- Drives the two belt pulleys of a small lift, at 18 rpm and in both directions. Two lifts in a robot, so two a year.
- Datum: midway between the pulleys; plus is toward the gearbox.
- Bearings: bore 4, width 4, centred at ±75.5.
- Pulleys: 8 wide, centred at ±48, of acrylic and bored to suit this part. They must not slip round. Two acrylic strips tie them together and keep them in step and square.
- Gearbox output: 4 diameter, ends at +88.5. A sleeve with a 4 bore covers +80 to +96 and grips both shafts with set screws.
- Torque 0.2 N·m, at most 0.4. Each pulley pulls sideways with about 7 N, load included, and with about 12 N at 0.4 N·m.
- The bearing on the minus side has to slide off for a belt change.

Torque has to pass into acrylic pulleys, where a set screw would crack the plastic. A hexagon drives them by its shape, so I take 3.5 mm brass hexagon bar and saw it to 200.

Its corners measure 4.04 and would not enter a 4 mm bearing. Turning the ends to 3.98 just trims them, and leaves the flats as they are. On the gearbox side the turned length is 15, from +72.5 to +87.5, which covers bearing and sleeve and stops 1 short of the gearbox's shaft. The other end is turned over 40 and runs out to −112.5, so the bearing slides off along it. Both ends have a 0.4 lead.

At 0.4 N·m the twist gives 400 / (0.188 × 3.5³) = 50 MPa. Bending gives 12 × 27.5 / 4.5 = 73 MPa. Brass takes both. Alone, so thin a bar would bow and stand 0.8° askew in its bearings even at 7 N; the strips between the pulleys hold it straight.

The part in build123d (millimetres):

```python
"""Top shaft, along Z. The origin is the bar's middle, at -12.5 from the brief's datum, and +Z points to the brief's minus side."""

from build123d import *

BAR_FLATS = 3.5
BAR_CORNERS = 3.98
BAR_LEAD = 0.4
TOP_SHAFT_L = 200
JOURNAL, LONG_JOURNAL = 15, 40  # the turned lengths; the long one is at the +Z end, on the brief's minus side


def outline(points, mode=Mode.ADD):
    with BuildSketch(mode=Mode.PRIVATE) as sketch:
        with BuildLine():
            Polyline(*points, close=True)
        make_face()
    add(sketch.sketch, mode=mode)


length = TOP_SHAFT_L
near_journal = LONG_JOURNAL

r, end = BAR_CORNERS / 2, length / 2
with BuildPart() as bar:
    with BuildSketch():
        RegularPolygon(BAR_FLATS / 2, 6, major_radius=False)
    extrude(amount=end, both=True)
    with BuildSketch(Plane.XZ):
        for way, journal in ((1, near_journal), (-1, JOURNAL)):
            outline([(x, way * (end - back)) for x, back in ((r - BAR_LEAD, 0), (r, BAR_LEAD), (r, journal), (BAR_FLATS, journal), (BAR_FLATS, 0))])
    revolve(axis=Axis.Z, mode=Mode.SUBTRACT)

result = bar.part
```
